At the front of a robot's wrist, a mitre gear on a 20 mm shaft has to be held exactly in mesh, and this part carries the ball bearing that does it. Measure along the shaft from the apex of the gear's cone. The gear's back is at 48 and the bearing, 20 x 42 x 12, follows at once. The shaft ends at 60, with a 24 mm washer and a screw head up to 70. The housing has a 70 mm bore and a front face at 68, with four M6 threads 46 to either side of the axis and 12 above and below it. The threads open into the gear room, and the face, on a rounded nose, reaches only 29 above and below the axis. Outside that face, a swinging part leaves 40 mm above and below the axis. A 35 x 7 mm cap keeps gear grease in. The gear thrusts outward with up to 240 N. Ten robots a year need one each.

The mesh depends on two surfaces that must run true to each other: the bearing's seat and the spigot that enters the housing's bore. Both are turned in C45 from hollow bar. Steel keeps its grip on the bearing's steel ring when the wrist warms up.

The spigot is 69.97 in diameter and 20 long, from 48 to 68. The bearing seat inside it is 41.98 and takes the whole bearing. A shoulder at its outer end stops the outer ring, so the gear's thrust runs through bearing, shoulder and flange into four M6 screws, for which 240 N is little.

The flange is 6 thick and 110 across, but milled to 72 between two flats. That leaves 36 above and below the axis, inside the 40 allowed. The screws sit at its wide ends.

Beyond the shoulder the bore is 35. The shaft's end washer and screw go in through it, and the cap then closes it.

Grease has two other ways out. Above and below, the housing's face ends at 29, short of the bore's radius of 35, so the flange alone cannot seal there; and the screws' threads are open to the gear room. Spigot, flange and screws are therefore set in sealant.

The part in CadQuery (millimetres):

```python
"""Nose cartridge."""

import cadquery as cq


def grid(x, y, centre=(0, 0)):
    return [(centre[0] + i * x, centre[1] + j * y) for i in (-1, 1) for j in (-1, 1)]


CLEAR = {3: 3.4, 4: 4.5, 5: 5.5, 6: 6.6, 8: 9, 10: 11, 12: 13.5, 16: 17.5, 24: 26}
FIT, PRESS, LEAD_IN = 0.03, 0.02, 0.5  # play of a spigot and grip of a bearing's seat, on the diameter; chamfer at the mouth of a fit

MITRE_BACK = 48
NOSE_SEAT, NOSE_END, NOSE_BOLTS, NOSE_FLANGE, NOSE_BORE = 68, 74, grid(46, 12), (110, 72), 35


def nose_profile():
    spigot, seat, lip, flange, back = (70 - FIT) / 2, (42 - PRESS) / 2, NOSE_BORE / 2, NOSE_FLANGE[0] / 2, MITRE_BACK
    return [(seat + LEAD_IN, back), (spigot - 1, back), (spigot, back + 1), (spigot, NOSE_SEAT), (flange, NOSE_SEAT), (flange, NOSE_END), (lip + LEAD_IN, NOSE_END), (lip, NOSE_END - LEAD_IN),
            (lip, back + 13), (lip + 1, back + 12), (seat, back + 12), (seat, back + LEAD_IN)]


nose_outline = cq.Workplane("XY").rect(120, NOSE_FLANGE[1]).extrude(100)  # flats let the swing body pass

cartridge = (
    cq.Workplane("XZ")
    .polyline(nose_profile())
    .close()
    .revolve(360, (0, 0, 0), (0, 1, 0))
    .intersect(nose_outline)
    .faces(">Z")
    .workplane(origin=(0, 0, NOSE_END))
    .pushPoints(NOSE_BOLTS)
    .hole(CLEAR[6])
)

result = cartridge
```
